In the water group of a spray gantry, three short links join PVC fittings in line: regulator to elbow, elbow to filter, and filter to ball valve. Each fitting has a plain socket of 32.1 mm bore, 22 mm deep, for solvent cement. On two of the links a 16 mm wide pipe clip must fit between the fittings. The water is at up to 5 bar and flows at 26 L/min. With ten machines a year, 30 links are needed.

Solvent cement needs the same plastic on both sides, so the link is a length of 32 × 2.4 mm PVC pressure pipe, sawn square. Sharp ends would have only 0.05 mm of room all round in the socket and would scrape the cement off as they go in, so that the joint could leak. Both ends are therefore chamfered outside, 15° over 2 mm, which takes 0.54 mm of the 2.4 mm wall at the tip, and are deburred before they are cemented.

It is 64 mm long: 22 mm in each socket and 20 mm between them, which leaves the 16 mm clip 2 mm on each side. The link without a clip has the same length, so there is one piece to cut and no way to mix them up.

At 5 bar the wall carries 0.5 × 29.6 / 4.8 = 3.1 MPa. The pressure pushes the fittings apart with about 400 N, which is 0.20 MPa over the 20 mm of one cemented socket that the chamfer leaves. In the 27.2 mm bore the water runs at 0.7 m/s, so the links cost little pressure.

The part in CadQuery (millimetres):

```python
"""Nipple."""

import cadquery as cq

MAIN = (32, 2.4)
NIPPLE = 64
LEAD = (2, 0.54)  # length and depth of the 15 degree chamfers, which keep the ends from scraping off the cement; deburr after cutting

(outside, wall), (lead, depth) = MAIN, LEAD
tip = outside - 2 * depth
inside = outside - 2 * wall

result = (
    cq.Workplane("XZ")
    .polyline(
        [
            (inside / 2, 0),
            (tip / 2, 0),
            (outside / 2, lead),
            (outside / 2, NIPPLE - lead),
            (tip / 2, NIPPLE),
            (inside / 2, NIPPLE),
        ]
    )
    .close()
    .revolve(360, (0, 0, 0), (0, 1, 0))
)
```
